Inside a pipe robot, leads pass through 11 mm holes in 8 mm aluminium plates. Some of these plates move by 10 mm with a sprung motor, so the hole's edge would saw at the insulation. Design a liner for the hole.

- Leads: a laced bundle of 3.5 mm or, in other holes, a single lead of 2 mm.
- The leads are already threaded, with plugs on that won't pass the liner. It must go on from the side.
- It is fitted by hand from one face of the plate, without tools or glue, and must stay in under vibration.
- No sharp edge may touch the leads at either face.
- 75 are needed a year.

Fitting round a threaded lead calls for a liner that is open along one side. A slit 1.6 mm wide runs its full length; PA12 is springy enough to be opened over the 3.5 mm bundle and close again. Once in the hole, the plate keeps it shut.

The body is 10.8 mm across with a 9 mm bore, which opens to 9.8 mm at both ends. The head, 13 mm wide and 1 mm thick, stops it on the near face. On the far side a barb of 11.8 mm snaps out behind the plate with 0.2 mm to spare.

Left square, the bore's edge at the barb's end and the slits' edges along the bore would rub the leads. So both ends of the bore, and the slits' sides and closed ends where they meet it, have a round of 0.4 mm. The program draws each round as three flats.

To pass the hole, the barb must give 0.4 mm a side. Crossed slits, 7 mm long, split that end into four fingers 0.9 mm thick, which bend at about 4% strain. A solid tube would not go in by hand.

At 75 a year, printing from nylon powder needs no mould.

The part in FreeCAD (millimetres):

```python
"""Web bush. Lines a cable's way through a wall that stands on z = 0. Slit open, it goes round the threaded cable; its split end snaps behind the wall"""

import FreeCAD as App
import Part
from FreeCAD import Vector

BUSH_D = 11
WEB_T = 8


def turned(points):
    """Revolves a section of (radius, height) points about z."""
    section = [Vector(x, 0, z) for x, z in points]
    face = Part.Face(Part.makePolygon(section + section[:1]))
    return face.revolve(Vector(0, 0, 0), Vector(0, 0, 1), 360)


def slab(points, low, high, angle=0):
    """Extrudes a polygon between two heights, turned by an angle about z."""
    outline = [Vector(x, y, low) for x, y in points]
    solid = Part.Face(Part.makePolygon(outline + outline[:1])).extrude(Vector(0, 0, high - low))
    return solid.rotated(Vector(0, 0, 0), Vector(0, 0, 1), angle)


hole = BUSH_D
wall = WEB_T

r = hole / 2
# Every edge at the bore has a round of 0.4, drawn as three flats
half = [(0, 1.19), (r - 1.18, 1.19), (r - 1.06, 0.95), (r - 0.92, 0.84), (r - 0.75, 0.8), (hole, 0.8)]
slit = half + [(x, -y) for x, y in half[::-1]]  # seen along the bore

slabs = [slab(slit, -2, 6, angle) for angle in (90, 180, 270)]
short_slits = slabs[0].multiFuse(slabs[1:]).removeSplitter()
short_slits = short_slits.cut(turned([(r - 1.05, 5.6), (r - 0.95, 5.2), (r - 0.8, 5.05), (r - 0.6, 5), (2 * hole, 5), (2 * hole, 7), (r - 1.05, 7)]))  # their closed ends

bush = turned([(r - 1, -1.6), (r - 0.95, -1.8), (r - 0.8, -1.95), (r - 0.6, -2), (r - 0.2, -2), (r + 0.4, -0.6), (r + 0.4, -0.2), (r - 0.1, -0.2), (r - 0.1, wall), (r + 1, wall), (r + 1, wall + 1),
               (r - 0.6, wall + 1), (r - 0.8, wall + 0.95), (r - 0.95, wall + 0.8), (r - 1, wall + 0.6)])
bush = bush.cut(short_slits)
bush = bush.cut(slab(slit, -2, wall + 1))  # the way in for the leads

result = bush
Part.show(result)
```
